Where a shaft leaves a welded gas tank, its seal cartridge must come off from outside. This boss in the tank's end receives the cartridge.

- Tank end: 4 mm stainless 304L with an 86 mm hole. The joint must be gas-tight.
- Cartridge: a 47 mm spigot 12 mm long, and an 86 mm flange with four 7.5 mm holes on a 73 mm circle, for M5 screws. A collar of 44 mm on its inner end goes in first.
- The cartridge is centred on the shaft after welding and needs 1.25 mm of float in every direction.
- A static O-ring of 3 mm cord seals under the flange.
- Pressure 0.07 MPa in service, and full vacuum once.
- Outdoors on one side, SF6 on the other.
- 500 a year.

The float sets the bore: 47 + 2 x 1.25 = 49.5 mm, so 50 mm, which also passes the 44 mm collar.

From there outward, the face has to hold a seal and four screws. The O-ring's groove runs from 54 to 62 mm diameter and is 2.3 mm deep, which squeezes the 3 mm cord by 23%. The M5 holes on the 73 mm circle lie outside it with 3 mm between. They are blind, 10.5 mm deep in a 15 mm boss, so no thread leads into the gas.

The outside is 86 mm, to fill the hole in the tank's end and match the flange. A thickness of 15 mm against the 4 mm sheet helps the sealing face stay flat during welding.

304L is the end's own grade. The ring is turned from hollow bar; groove and tapped holes follow on the mill.

CAD program (CadQuery, mm):

```python
"""Seal boss."""

import cadquery as cq

GROOVE_W, GROOVE_T = 4, 2.3  # face grooves for O-rings of 3 mm cord
SEAL_FLANGE = 86
SEAL_SCREWS = (36.5, 4, 45)
SEAL_BOSS_BORE = 50
SEAL_BOSS_L = 15
HOUSING_SEAL = 58


def face_groove(d):
    """An O-ring's groove in the face at z = 0."""
    return cq.Workplane("XY").circle((d + GROOVE_W) / 2).circle((d - GROOVE_W) / 2).extrude(-GROOVE_T)


screw_r, screw_count, screw_angle = SEAL_SCREWS

result = (
    cq.Workplane("XY")
    .circle(SEAL_FLANGE / 2)
    .circle(SEAL_BOSS_BORE / 2)
    .extrude(-SEAL_BOSS_L)
    .faces(">Z")
    .edges()
    .chamfer(0.5)
    .faces("<Z")
    .edges(cq.selectors.RadiusNthSelector(-1))
    .chamfer(1)
    .cut(face_groove(HOUSING_SEAL))
    .copyWorkplane(cq.Workplane("XY"))
    .polarArray(screw_r, screw_angle, 360, screw_count)
    .hole(5, 10.5)  # M5, blind
)
```
